- White cover for the right flank and right half of the tail of a floor robot.
- Datum: floor under the rear axle; x rearward, y right, z up.
- Side wall: outer face y = 374, with 6.5 mm holes at (x, z) = (-630, 338), (-122, 338), (-122, 560), (-230, 562), (140, 235); a 30 mm hole at (-597, 355) gives fingers room behind the door.
- Tail bar: rear face x = 346, M5 threads at z = 522, y = 30, 164, 196.
- Wheel: 240 mm across, centred on x = 0, z = 120.
- Door: x = -659 at its foot and -649 at its top, to -282, from z = 360 up, lower rear corner R52; fingers reach under it at x = -597.
- Flap: x = -659 to -81, z = 112 to 270.
- Front cover ends at x = -665, left cover at y = -1, upper tier begins at z = 588. Seams about 6 mm; 2 mm at the tail's middle.
- Keep open: tail recess to y = 205, z = 510; hinge lugs at y = 177 to 194 above z = 536.
- 200 a year.

The flank is flat and the tail is flat, so one sheet with one large bend covers both. It is 4 mm gloss white ABS, laser cut and bent hot to a 170 mm outside radius. At 200 a year that needs only a bending form.

The outer faces come to y = 380 and x = 350. That leaves 2 mm behind the flank for the heads of bonded studs, which pass through the wall's holes, so no screw shows there. At the tail it lies on the bar, with three 5.5 mm screw holes.

The arch has a 140 mm radius, 20 mm clear of the tyre. Door and flap openings keep the 6 mm seam, which leaves a 78 mm strip between them; a 26 mm radius notch lets fingers under the door. The recess opening and a slot for the hinge are cut through the tail. The top edge runs on round the corner at z = 584. The left cover has a notch there, 58 mm wide and 37 mm deep, for the suction hose; no hose passes this side, and the same notch here would leave an open hole in front of the cables to the upper tier.

The part in OpenSCAD (millimetres):

```openscad
// Right panel.

$fn = 96;

HALF = 380;  // half the body's width
PANEL = 4;  // ABS covers
SEAM_Z = 588;  // between the two tiers
GAP = 6;  // between covers
PANEL_TOP = SEAM_Z - 4;
TAIL_X = 350;
TAIL_R = 170;
TAIL_Z = 150;
NOSE_SEAM = -662;
// the door's rear and lower seams, and its corner
DOOR_X = -279;
DOOR_Z = 357;
DOOR_R = 55;
// notch under the door
FINGER_X = -597;
FINGER_R = 26;
FLAP_X = -78;
FLAP_Z = 273;
// the arch leaves its circle at this angle over the axle
ARCH_R = 140;
ARCH_ANGLE = 36;
// opening in the tail
RECESS_Y = 205;
RECESS_Z = 510;
TAIL_SCREW_Z = RECESS_Z + 12;
TAIL_SCREW_Y = 30;
HINGE_COVER_SCREWS = [164, 196];
HINGE_Y = 190;
WHEEL_R = 120;

front = NOSE_SEAM + GAP / 2;
eps = 1;

function polar(r, angle, at = [0, 0]) = at + r * [cos(angle), sin(angle)];

function arc(r, from, to, at, n = 90) =
    [for (i = [0:n]) polar(r, from + (to - from) * i / n, at)];

// A rounded rectangle between limits.
module window(x0, x1, y0, y1, r) {
    translate([x0 + r, y0 + r])
        offset(r = r)
            square([x1 - x0 - 2 * r, y1 - y0 - 2 * r]);
}

// The section of the folded sheet, seen from above.
module sheet() {
    bend = [TAIL_X - TAIL_R, HALF - TAIL_R];
    polygon(concat(
        [[front, HALF]],
        arc(TAIL_R, 90, 0, bend),
        [[TAIL_X, 1], [TAIL_X - PANEL, 1]],
        arc(TAIL_R - PANEL, 0, 90, bend),
        [[front, HALF - PANEL]]
    ));
}

// the deck flap's opening and the wheel arch
module flap_and_arch() {
    arch = polar(ARCH_R, ARCH_ANGLE, [0, WHEEL_R]);
    arch_end = arch[0] + (arch[1] - TAIL_Z) * tan(ARCH_ANGLE);
    top_x = FLAP_X + GAP / 2;
    ease_r = 14 / tan((90 - ARCH_ANGLE) / 2);
    polygon(concat(
        [
            [top_x, FLAP_Z + GAP / 2],
            [front - 9, FLAP_Z + GAP / 2],
            [front - 9, 0],
            [arch_end + 14, 0]
        ],
        arc(ease_r, 270, 180 + ARCH_ANGLE, [arch_end + 14, TAIL_Z + ease_r]),
        arc(ARCH_R, ARCH_ANGLE, acos(top_x / ARCH_R), [0, WHEEL_R])
    ));
}

module door() {
    x = DOOR_X + GAP / 2;
    z = DOOR_Z - GAP / 2;
    r = DOOR_R + GAP / 2;
    polygon(concat(
        [[front - 9, SEAM_Z], [front - 9, z]],
        arc(r, 270, 360, [x - r, z + r]),
        [[x, SEAM_Z]]
    ));
    translate([FINGER_X, DOOR_Z + FINGER_R / 2 - GAP / 2])
        circle(FINGER_R);
}

module tail_openings() {
    window(-RECESS_Y, RECESS_Y, 0, RECESS_Z, 8);
    window(HINGE_Y - 34, HINGE_Y + 6, RECESS_Z + 22, SEAM_Z + 9, 3);
    for (y = concat([TAIL_SCREW_Y], HINGE_COVER_SCREWS))
        translate([y, TAIL_SCREW_Z])
            circle(2.75);
}

module right_panel() {
    difference() {
        translate([0, 0, TAIL_Z])
            linear_extrude(PANEL_TOP - TAIL_Z)
                sheet();
        translate([0, HALF + eps, 0])
            rotate([90, 0, 0])
                linear_extrude(PANEL + 2 * eps) {
                    flap_and_arch();
                    door();
                }
        translate([TAIL_X, 0, 0])
            rotate([90, 0, 90])
                linear_extrude(40, center = true)
                    tail_openings();
    }
}

right_panel();
```
